A drive wheel slides onto a keyed shaft and must be held there by one central screw. This part goes between screw and wheel.

What it meets, measured outward from the hub's end face:

- Hub: flat end face 47 mm across, with a 30 mm bore.
- Shaft: ends 1 mm inside that face, with an M8 thread 19 mm deep on its axis.
- The wheel's rim stands 8 mm further out than the hub's face. Nothing may reach past 10 mm, because the wheel runs close to shelf legs.

In use the wheel is pushed sideways with up to 1.6 kN if the vehicle skids. The screw must stay tight through years of reversing, and the wheel must come off with one key for a new tyre. The part is in full view, and the floor is dusty and sometimes damp. Two per vehicle, 100,000 a year.

The cap has to clamp the hub and not the shaft. The shaft ends 1 mm short, so a flat disc across the bore pulls only on the hub.

The disc is 44 mm across and 5 mm thick. It bears on a ring from 30 to 43 mm, about 720 mm² without the keyway. An M8 screw tightened to 15 kN presses there with 21 MPa and leaves ample clamping against the 1.6 kN side push.

A countersunk screw keeps the outside smooth. Its head needs depth, so the middle rises to 8 mm in a 30 mm boss, level with the wheel's rim and inside the 10 mm limit. The hole is 9 mm, opening to 18 mm. Preload alone does not keep so short a screw tight when the wheel reverses within the play of its key, so the screw has a locking patch of adhesive on its thread. The patch serves once: each new tyre takes a new screw.

All surfaces are round and there is one hole, so the cap is turned from free-cutting steel bar. Tumbling and 8 µm of zinc finish the visible face.

The part in build123d (millimetres):

```python
"""Hub cap."""

from build123d import *

WHEEL_W = 36
HUB_L = 28


def outline(*corners):
    """A face through corners (x, y) or (x, y, radius)."""
    face = Face(Wire.make_polygon([corner[:2] for corner in corners]))
    for corner in corners:
        if len(corner) > 2 and corner[2]:
            face = face.fillet_2d(corner[2], [face.vertices().sort_by_distance((*corner[:2], 0))[0]])
    return face


def turned(*profile):
    """A solid of revolution about z through (r, z) or (r, z, radius)."""
    return Solid.revolve(Plane.XZ.location * outline(*profile), 360, Axis.Z)


def hub_cap_profile():
    top = WHEEL_W - HUB_L
    return [(4.5, 0), (21.5, 0), (22, 0.5), (22, top - 4), (21, top - 3), (15, top - 3), (15, top - 0.5), (14.5, top), (9, top), (4.5, top - 4.5)]


with BuildPart() as cap:
    add(turned(*hub_cap_profile()))

result = cap.part
```
